We need a hammer-head bolt that clamps parts to anodised 6063-T6 T-slot profile. It goes in through the slot's mouth and locks with a quarter turn, clockwise as seen from the nut.

Take the underside of the slot's lips as datum. Outwards, the mouth is 10 to 10.2 mm wide and the profile's face is at 6 mm. Then come a part 2 to 15 mm thick with a 9 mm hole, and an M8 flange nut 8 mm high. Inwards, the cavity is 20 mm wide and 7 mm deep, narrowing at 45° towards its floor.

The nut pulls with 10 kN, at worst 12.5 kN, and drags the bolt round with 8 Nm. The bolt must stop itself within 10° of square across the slot, and show at its outer end how it lies. It must make electrical contact through 0.01 mm of anodising.

Expect damp indoor air. We use 500,000 a year, at 0.20 dollars each at most.

The price and volume point to cold heading from 23MnB4 wire, with a rolled thread, hardening to class 8.8 and zinc plating.

Head and neck are 9.8 mm wide to pass the mouth. The head is 18.5 mm long and 6 mm high, which leaves 1 mm of depth to turn in. Its two leading corners have a 4 mm radius and sweep 18.7 mm. With 0.5 mm there too, the head would sweep 20.6 mm and jam.

The 3 mm neck has two round corners that let it turn. Its other two, on a 12 mm round, meet the mouth's flanks just past 90° and take the 8 Nm.

Arc-shaped ribs 0.35 mm high, with 0.1 mm crests, concentrate the clamping force to pierce the anodising. Turned dies form them, so nothing is milled.

The 30 mm shank stands 27 mm out of the profile, enough for the thickest part and the nut. A groove in the tip, in line with the head, shows how it lies.

The model, in CadQuery:

```python
"""Bolt. The head lies along X, the ribs' crests are at z = 0 and the tip points to -Z."""

import math

import cadquery as cq

HEAD_LENGTH = 18.5
HEAD_WIDTH = 9.8
HEAD_HEIGHT = 6
HEAD_DIAMETER = 20.8  # the round from which its outline is trimmed
SWING_RADIUS = 4  # the two corners that lead as the nut is tightened
CORNER_RADIUS = 0.5  # the two square corners
CROWN_DIAMETER = 12
CROWN_BLEND = 2
SLOPE_RADIUS = 16
RIM_HEIGHT = 1.7  # at the edge of the untrimmed round
NECK_HEIGHT = 3
NECK_DIAMETER = 12  # over the stop corners; eased, as the die leaves a land of this round under the wings
NECK_EDGE_RADIUS = 1
THREAD = 8
PITCH = 1.25
SHANK_LENGTH = 30  # from the neck: the length by which the bolt is sold
BLANK_DIAMETER = 7.1  # the middle of the 6g pitch diameter, which leaves room for the zinc
RUN_OUT = 1.5 * PITCH
POINT = 0.8  # chamfer of the tip
ROOT_RADIUS = 0.6  # fillet under the neck
MARK_LENGTH = 5
MARK_WIDTH = 1
MARK_DEPTH = 0.6
RIBS = 4
RIB_PITCH = 1
RIB_HEIGHT = 0.35
RIB_FOOT = 0.8
RIB_FLANK = 45
SHOULDER_Z = -NECK_HEIGHT
THREAD_Z = SHOULDER_Z - RUN_OUT
TIP_Z = SHOULDER_Z - SHANK_LENGTH


def hammer_outline(length, radius):
    """A bar of the head's width, round at the corners of one diagonal and square at the other two."""
    return (
        cq.Sketch()
        .rect(length, HEAD_WIDTH)
        .vertices().filter(lambda v: v.X * v.Y < 0).fillet(CORNER_RADIUS).reset()
        .vertices().filter(lambda v: v.X * v.Y > 0).fillet(radius).reset()
    )


HEAD_OUTLINE = hammer_outline(HEAD_LENGTH, SWING_RADIUS)
NECK_OUTLINE = hammer_outline(HEAD_WIDTH, HEAD_WIDTH / 2)


def bolt_section():
    """Half section of the bolt, with the radius along X and the axis along Y."""
    major, blank = THREAD / 2, BLANK_DIAMETER / 2
    neck, head, crown = NECK_DIAMETER / 2, HEAD_DIAMETER / 2, CROWN_DIAMETER / 2
    foot = RIB_FOOT / 2
    crest = foot - RIB_HEIGHT / math.tan(math.radians(RIB_FLANK))

    points = [(0, HEAD_HEIGHT), (0, TIP_Z), (major - POINT, TIP_Z), (major, TIP_Z + POINT),
              (major, THREAD_Z), (blank, THREAD_Z + major - blank), (blank, SHOULDER_Z),
              (neck, SHOULDER_Z), (neck, RIB_HEIGHT)]
    # The last rib ends at the edge of the round
    for i in range(RIBS):
        x = neck + (i + 1) * RIB_PITCH
        points += [(x - foot, RIB_HEIGHT), (x - crest, 0), (x + crest, 0), (x + foot, RIB_HEIGHT)]
    points.append((head, RIM_HEIGHT))

    outside = (
        cq.Workplane("XY")
        .polyline(points)
        .radiusArc((crown, HEAD_HEIGHT), -SLOPE_RADIUS)
        .close()
    )
    return (
        cq.Sketch()
        .face(outside.val())
        .vertices(cq.NearestToPointSelector((blank, SHOULDER_Z, 0))).fillet(ROOT_RADIUS).reset()
        .vertices(cq.NearestToPointSelector((neck, SHOULDER_Z, 0))).fillet(NECK_EDGE_RADIUS).reset()
        .vertices(cq.NearestToPointSelector((crown, HEAD_HEIGHT, 0))).fillet(CROWN_BLEND).reset()
    )


# Shank, neck, ribs and crown
bolt = cq.Workplane("XZ").placeSketch(bolt_section()).revolve(360, (0, 0, 0), (0, 1, 0))

# Flanks of the neck
neck_bar = cq.Workplane("XY").placeSketch(NECK_OUTLINE).extrude(SHOULDER_Z)
bolt = bolt.cut(cq.Workplane("XY").circle(NECK_DIAMETER).extrude(SHOULDER_Z).cut(neck_bar))

# Outline of the head
bolt = bolt.intersect(cq.Workplane("XY").placeSketch(HEAD_OUTLINE).extrude(-TIP_Z, both=True))

# Groove in the tip
bolt = bolt.cut(
    cq.Workplane("XY", origin=(0, 0, TIP_Z)).slot2D(MARK_LENGTH, MARK_WIDTH).extrude(MARK_DEPTH)
)

result = bolt
```
